An encoder plugs onto the back of a servo motor, and this piece is its base: it centres on the motor and holds bearings and circuit board. Depths run back from the motor's rear face; x, y start at the axis.

- Motor: 44 mm bore, 4 deep; 3 mm dowel at (25, 0), 6.5 proud.
- Bearings: two of 16 x 5, glued in, from 3 to 13. Their inner rings are 10.6 across. A 15 mm coupling turns ahead of them.
- Spindle: a 26 mm table begins at 15; a 44 mm glass disc lies at 16.7 to 17.7.
- Board: front face at 20.4, four M2.5 screws at radius 26, 45°.
- Cover: clamps the rim at depth 3.5, inside 74.4 diameter; two M3 screws from the front at (±32.5, 0).
- An 8 x 4.6 plug body passes at (0, -31.5). It meets a connector on the motor, whose 8 x 6 collar stands 1 proud there.

It all goes on blind, in one push, and reaches 100 °C. 20,000 a year.

The bearing seat has to be true to the pilot, so both are turned in one chucking of an A380 die casting. The pilot is 43.95 mm, 0.05 mm loose in the motor, and 3 mm long.

The bearing seat is 16.02 mm, which leaves a film for the glue. It ends at a lip with a 13.6 mm bore that holds the outer rings and clears the inner ones. The boss stops at 14.5 mm, half a millimetre short of the turning table.

Four posts rise past the disc to the board, with more than 1 mm between them and the glass. Their ends and the rim's clamping ring are milled in one set-up, with the casting resting on the front face that was turned with the bearing seat, so the board stands parallel to the disc.

The rim is 74 mm across and 3.5 mm thick. The dowel hole is 3.2 mm with a 4.8 mm countersink in front, to find the pin blind. An 8.8 mm notch guides the plug body. The M3 heads sink flush.

The model, in CadQuery:

```python
"""Encoder carrier. The motor's rear face, depth 0, is at z = -170, and depths run toward -z."""

import math
import cadquery as cq

Z_BACK = -170
STOCK, DRAFT, LEAD = 0.5, 1.5, 0.5  # machining stock and draft of the castings, lead-in chamfers
CLEARANCE = {2.5: 2.7, 3: 3.4, 4: 4.5, 6: 6.6}
PITCH = {2.5: 0.45, 3: 0.5, 4: 0.7, 6: 1, 8: 1.25}
TAP_DRILL = {2.5: 2.05, 3: 2.5, 4: 3.3, 6: 5, 8: 6.8}
POINT = 140  # of the drills
Z_SPRING_SEAT = -155
PILOT_D, PILOT_H, PILOT_PLAY = 44, 3, 0.05  # centres the encoder
CLOCK_PIN_AT = (25, 0)
ENCODER_BEARING = (8, 16, 5, 10.6)
CARRIER_D, CARRIER_T, CARRIER_BOSS_R, Z_CARRIER_BOSS, CARRIER_LIP_D = 74, 3.5, 11, -184.5, 13.6
Z_CARRIER = Z_BACK  # it seats on the motor's rear face
LAND_R, LAND_H = 30, 0.3  # the milled ring on which the cover bears
Z_LEDGE = Z_CARRIER - CARRIER_T
Z_ENCODER_BEARINGS, BOND_GAP = -183, 0.02  # the pair is bonded under preload
CARRIER_SCREW_R = 32.5
CARRIER_SINK = 7
CLOCK_HOLE, CLOCK_SINK = 3.2, 4.8
POST_R, POST_D, POST_TAP = 26, 5.5, 5.5
WINDOW_W, WINDOW_FROM = 8.8, 28  # the notch that guides the plug body
Z_BOARD = -190.4


def slope(angle):
    return math.tan(math.radians(angle))


def polar(r, angle):
    return r * math.cos(math.radians(angle)), r * math.sin(math.radians(angle))


def pinwheel(x, y):
    """A place and its three repeats, a quarter turn apart."""
    return [(x, y), (-y, x), (-x, -y), (y, -x)]


CARRIER_SCREWS = pinwheel(CARRIER_SCREW_R, 0)[::2]
POSTS = pinwheel(*polar(POST_R, 45))


def level(z, down=False):
    """A workplane on the level z; down turns it over, for work from the rear."""
    return cq.Workplane(cq.Plane(origin=(0, 0, z), xDir=(1, 0, 0), normal=(0, 0, -1 if down else 1)))


def turned(points):
    """A round piece from its half section through (r, z), or (r, z, corner radius)."""
    corners = [p[:2] for p in points]
    sketch = cq.Sketch().polygon([*corners, corners[0]])
    for r, z, radius in (p for p in points if len(p) == 3):
        sketch = sketch.reset().vertices(cq.selectors.NearestToPointSelector((r, z, 0))).fillet(radius)
    return cq.Workplane("XZ").placeSketch(sketch.reset()).revolve(360, (0, 0), (0, 1))


def ring(inner_d, outer_d, z0, z1):
    return turned([(inner_d / 2, z0), (outer_d / 2, z0), (outer_d / 2, z1), (inner_d / 2, z1)])


def point_length(d):
    return d / 2 / slope(POINT / 2)


def drill_depth(d, tap_depth):
    return tap_depth + 1.6 * PITCH[d]


def tapped_hole(d, depth):
    drill, drilled = TAP_DRILL[d], drill_depth(d, depth)
    return turned([(0, 0), (d / 2, 0), (d / 2, -depth), (drill / 2, -depth),
                   (drill / 2, -drilled), (0, -drilled - point_length(drill))])


def outside(path, z_free):
    """All that lies beyond a turned outer path."""
    return turned([(path[0][0], z_free), *path, (path[-1][0], z_free)])


def inside(path, z_free):
    """All that lies within a bored path."""
    return turned([(0, z_free), (path[0][0], z_free), *path, (0, path[-1][1])])


def carrier_casting():
    z_front, z_rear, z_land = Z_CARRIER + STOCK, Z_LEDGE + LAND_H, Z_LEDGE - LAND_H
    pilot, seat, lip = PILOT_D / 2, ENCODER_BEARING[1] / 2, CARRIER_LIP_D / 2
    z_pilot = Z_BACK + PILOT_H + STOCK
    body = turned([(CARRIER_D / 2, z_front), (pilot + STOCK, z_front, 0.6), (pilot + 0.3, z_pilot), (pilot - 2.3, z_pilot), (pilot - 2.6, z_front - 1.5, 1),
                   (seat - 0.3, z_front - 1.5), (seat - 0.9, Z_ENCODER_BEARINGS + STOCK), (lip - 0.3, Z_ENCODER_BEARINGS + STOCK),
                   (lip - STOCK, Z_CARRIER_BOSS), (CARRIER_BOSS_R - 0.3, Z_CARRIER_BOSS), (CARRIER_BOSS_R, z_rear, 1.5),
                   (LAND_R - 0.6, z_rear), (LAND_R, z_land), (CARRIER_D / 2 - 0.2, z_land)])
    posts = (
        level(z_rear, down=True)
        .pushPoints(POSTS)
        .circle(POST_D / 2 + 0.45)
        .extrude(z_rear - Z_BOARD + STOCK, taper=DRAFT)
    )
    # seen from the rear, y is reversed
    notch = (
        cq.Sketch()
        .push([(0, WINDOW_FROM + WINDOW_W)])
        .rect(WINDOW_W, 2 * WINDOW_W)
        .reset()
        .vertices()
        .fillet(1)
        .reset()
    )
    window = level(z_front, down=True).placeSketch(notch).extrude(z_front - z_land, taper=-3)
    return body.union(posts).cut(window)


def carrier_cuts():
    """Pilot and face, and the bearing seat."""
    r, seat, z = (PILOT_D - PILOT_PLAY) / 2, (ENCODER_BEARING[1] + BOND_GAP) / 2, Z_BACK + PILOT_H
    return ([(r - 3.5, z), (r - LEAD, z), (r, z - LEAD), (r, Z_CARRIER), (CARRIER_D / 2 + 1, Z_CARRIER)],
            [(seat + 1, Z_CARRIER - LEAD), (seat, Z_CARRIER - 1 - LEAD), (seat, Z_ENCODER_BEARINGS), (CARRIER_LIP_D / 2, Z_ENCODER_BEARINGS), (CARRIER_LIP_D / 2, Z_CARRIER_BOSS - 1)])


outer, inner = carrier_cuts()
post_hole = tapped_hole(2.5, POST_TAP).val()
post_holes = (
    level(Z_BOARD, down=True)
    .pushPoints(POSTS)
    .eachpoint(lambda loc: post_hole.moved(loc), useLocalCoordinates=True)
)

carrier = (
    carrier_casting()
    .cut(outside(outer, Z_SPRING_SEAT))
    .cut(inside(inner, Z_SPRING_SEAT))
    .cut(level(Z_BOARD, down=True).circle(CARRIER_D / 2).extrude(2 * STOCK))
    .cut(ring(2 * LAND_R - 1, CARRIER_D + 1, Z_LEDGE - 1, Z_LEDGE))
    .cut(post_holes)
)
carrier = (
    carrier.copyWorkplane(level(Z_CARRIER))
    .pushPoints([CLOCK_PIN_AT])
    .cskHole(CLOCK_HOLE, CLOCK_SINK, 90, CARRIER_T)
)
carrier = (
    carrier.copyWorkplane(level(Z_CARRIER))
    .pushPoints(CARRIER_SCREWS)
    .cskHole(CLEARANCE[3], CARRIER_SINK, 90, CARRIER_T)
)

result = carrier
```
